Along each wall of a stone saw lies a welded beam that carries the bridge's ball rail and rack, and this piece is its top. Distances count from the beam's centreline, outboard positive. The beam's box web below is 60 mm wide and centred. The rail is 34 mm wide, centred at +25 mm, and held by M8 screws every 80 mm over 2,800 mm; they reach 14 mm below its bed. The rack is 30 mm wide, centred at -65 mm, and screwed sideways to a strip that is welded on this piece from -50 to -30 mm. End plates stand 3,110 mm apart.

Two guide blocks, 600 mm apart, press on the rail with about 6 kN each. Rail and rack get cast resin beds, 4 mm thick, which can take up 2.5 mm of error either way. The shop can't mill anything this long. 120 a year.

Since the cast beds make the true surface, this can be plain flat bar, 180 x 15 mm, sawn to 3,110 mm and left as rolled. S235 welds easily and the load is small: the rail at +25 mm lies over the web's outer wall, which ends at +30 mm, so the blocks press almost straight down into it.

The width follows from the rack. Its far edge lies at -80 mm, and 10 mm more leaves room beside the bed. The same on the other side keeps the bar symmetric on its web.

A thickness of 15 mm gives the M8 screws their 14 mm of thread under a 4 mm bed. Where the bed comes out only 1.5 mm thick, they reach 16.5 mm down. In holes that ended with the bar they would be 1.5 mm too long, and would bottom on the web before they clamp the rail. So drill and tap go right through the bar and run on into the web's corner: drilled 21 mm and threaded 17 mm deep from the bar's top. The model shows the bar's share of each hole. There are 35 holes at 80 mm pitch. They are drilled and tapped only after the beam is welded and straightened, because the seams would shorten a row made beforehand.

The model, in build123d:

```python
"""Top flange. Stays as rolled. The welded beam is stress-relieved and straightened before the beds of rail and rack are cast on it."""

from build123d import *

Z = Vector(0, 0, 1)
ON_BASE = (Align.CENTER, Align.CENTER, Align.MIN)
WALL_L = 3130
FLANGE_W = 180
TOP_FLANGE_T = 15
RAIL_END_T = 10
RAIL_BEAM_L = WALL_L - 2 * RAIL_END_T
RAIL_PITCH = 80
Y_RAIL_X = 25
Y_RAIL_L = 2800


def row(count, pitch):
    return [(k - (count - 1) / 2) * pitch for k in range(count)]


def rail_holes(length):
    return row(int((length - 40) // RAIL_PITCH) + 1, RAIL_PITCH)


def aim(at, way, x=None):
    """A place whose z points along way."""
    return Location(Plane(Vector(at), x_dir=x, z_dir=way))


def bosses(d, spots, way, length, mode=Mode.ADD):
    with Locations(*[aim(spot, way) for spot in spots]):
        Cylinder(d / 2, length, align=ON_BASE, mode=mode)


def holes(d, spots, way, depth):
    bosses(d, spots, way, depth, Mode.SUBTRACT)


with BuildPart() as part:
    Box(FLANGE_W, RAIL_BEAM_L, TOP_FLANGE_T, align=ON_BASE)
    # In the welded beam, drill and tap run on into the web's corner, 21 and 17 deep from the top; their marks there aren't drawn
    holes(8, [(Y_RAIL_X, y) for y in rail_holes(Y_RAIL_L)], Z, TOP_FLANGE_T)

result = part.part
```
